In the slipping clutch of a robot's brake, a disc spring of 26 mm outside and 20.2 mm bore presses with up to 210 N toward a greased steel star, 1 mm thick, on a 20 mm hub. A part is needed between the two that spreads the spring's edge load and turns with the hub, so that the spring never rubs when the star slips at up to 0.76 N m, half of it on this side. The hub has two flats, 18.8 mm apart, that begin 0.8 mm above the face on which the star lies, and the room between star and spring is 0.5 mm; order quantity 9,000 a year.

Everything that slips should slip on the star, whose faces are greased for it. This washer is therefore keyed to the hub.

It is stamped from 0.5 mm spring steel, which fills the room between star and spring and gives a hard, flat rubbing face. The outside is 26.6 mm, slightly more than the spring's 26 mm, so the spring's outer edge always lands on metal.

The hole is 20.2 mm round with two flats 19 mm apart. That leaves 0.2 mm across the hub's flats, so the washer slides freely and passes on the spring's full force. The hub's flats begin below the star's top face, so the washer can follow as the star wears.

The flats must hold 0.38 N m. Once the play is taken up, the hub's corners bear on them about 6.1 mm apart, so each takes roughly 0.38/0.0061 = 62 N.

The part in build123d (millimetres):

```python
"""Pressure plate 17. Turns with the hub, so that only the star's two faces rub when the clutch slips."""

from types import SimpleNamespace
from build123d import *

GAP = 0.5  # between faces that turn past each other
RING_WALL = 2
RING_GAP = 0.3
BALL_BEARING_WIDTH = 5
WAVE_HIGH = 1
LIP = 1
PRESSURE_PLATE = 0.5
HUB_FLAT = 0.6
SHIM = 0.3
PLATE, BOARD, COVER, STAR = 3, 1.6, 1, 1  # thicknesses
BOARD_POST = 8
ENCODER_HIGH = 2
SUNK_HEAD = {2: 3.8, 3: 5.6, 4: 7.5}


def joint_size(**sizes):
    """A joint's sizes, and the heights that follow from them. Its origin is where axis and port cross; the cap is at +z, the port at +x."""
    j = SimpleNamespace(**sizes)
    j.r, j.end = j.d / 2, -j.out
    j.collar_r, j.collar_high = j.r - RING_WALL, j.band - RING_GAP
    j.spigot_r, j.face_screw_z = j.collar_r - j.collar_wall, SUNK_HEAD[j.face_screw[0]] / 2 + 0.4
    j.flange_z, j.flange_top = j.end - j.band, j.end - GAP
    j.web_z = j.flange_top - j.web
    j.roller_z = j.end + GAP
    j.roller_top = j.roller_z + j.roller_width
    j.flex_z = j.roller_top - 3
    j.clamp_z, j.spline_z = j.flex_z + j.boss, j.flex_z + j.cup
    j.boss_screw_z = j.flex_z - j.race_web
    j.nut_z = j.spline_z + j.nut_sunk
    j.nose_z = j.nut_z - j.nut_high
    j.wall_z = j.spline_z + j.spline_width
    j.floor_z = j.wall_z + 2 * j.spline_screw[0]
    j.seal_z, j.preload_z, j.rotor_z = j.wall_z + 1, j.wall_z + 4.2, j.wall_z + 11.5
    j.front_z = j.preload_z + WAVE_HIGH
    j.seal_r, j.ball_r, j.hub_r = j.shaft_d / 2 + 3, j.shaft_d / 2 + 4.5, j.shaft_d / 2 + 1.5
    j.clutch_r, j.pressure_r = j.hub_r + 3, j.hub_r + 3.3
    j.stack_z, j.stack_top = j.rotor_z + j.overhang, j.rotor_z + j.overhang + j.stack
    j.rotor_top = j.stack_top + j.overhang
    j.rear_z = j.rotor_top + GAP + LIP
    j.rear_top, j.plate_z, j.star_z = j.rear_z + BALL_BEARING_WIDTH, j.rear_z + 3.5, j.rear_z + 8
    j.plate_top, j.plate_r = j.plate_z + PLATE, j.post_r + 3
    j.spring_z = j.star_z + STAR + PRESSURE_PLATE
    j.clip_z, j.encoder_z = j.spring_z + j.spring_high + SHIM, j.star_z + 3.8
    j.shaft_top = j.encoder_z + ENCODER_HIGH - j.tube_ball[1]
    j.board_z = j.plate_top + BOARD_POST
    j.board_top = j.board_z + BOARD
    j.cover_z = j.board_top + j.cover_post
    j.cap_z = j.cover_z + COVER + j.cap_post
    j.tube_z, j.ring_z, j.tube_top = j.web_z + COVER, j.board_top + 0.3, j.cover_z - 1.3
    return j


LARGE = joint_size(
    name="Large", d=90, out=59, port=51, band=10, blend=6, rim=31.5, tilt=19, top=54, cap_round=7,
    post_r=37.5, posts=(60, 180, 300), post_m=3, rated=39, peak=54, speed=180,
    wall=3.2, sleeve=2.3, collar_wall=3, face_screw=(4, 10), face_n=10, ribs=(210, 270), plate_screws=(240,),
    web=5, dish_d=57, pilot_d=29, flange_pcd=46, flange_screw=(4, 12), flange_n=8, tube_d=10, grommet=(6, 2.6), tube_ball=(15, 4),
    roller_d=82, race_d=60, roller_width=13, roller_pcd=72, roller_screw=(4, 16), roller_n=8, roller_grams=(215, 255),
    gear="cup component set 17", spline_d=60, spline_width=6.5, spline_pcd=54, spline_screw=(3, 12), spline_n=12, gear_grams=(75, 30, 45),
    teeth_d=43.2, cup=21.4, boss_d=27.2, boss=3, boss_pcd=19, boss_screw=(5, 12), boss_n=6, gear_average=39,
    clamp=5, race_web=4, dowel_pcd=22, dowel_n=2, nose_d=15, nose_flats=14, nut=18, nut_high=4, nut_sunk=0,
    motor_d=60, stack=13, overhang=2, winding=4.5, motor_rim=1.8, air_d=43, rotor_bore=33, torque=0.6, amps=4.8, motor_grams=(88, 76, 65),
    shaft_d=17, shaft_bore=11, ball="6803", clip=(19, 1.2), motor_ring_d=30, output_ring_d=20, wave=0.3, clutch=(0.45, 1.1, 210), spring_high=0.6, shim_d=28,
    port_floor=18, pin_r=27.5, flat=32, cover_post=10, cap_post=10)
UP = (Align.CENTER, Align.CENTER, Align.MIN)


def two_flats(diameter, across):
    """A round hole with a flat on either side in y."""
    with BuildSketch() as hole:
        Circle(diameter / 2)
        Rectangle(2 * diameter, across, mode=Mode.INTERSECT)
    return hole.sketch


def pressure_plate_hole(j):
    """Its diameter, and its width across the flats."""
    return star_bore(j), star_bore(j) - 2 * HUB_FLAT


def star_bore(j):
    return 2 * j.hub_r + 0.2


j = LARGE

hole = two_flats(*pressure_plate_hole(j))
with BuildPart() as plate:
    Cylinder(j.pressure_r, PRESSURE_PLATE, align=UP)
    extrude(hole, PRESSURE_PLATE, mode=Mode.SUBTRACT)

result = plate.part
```
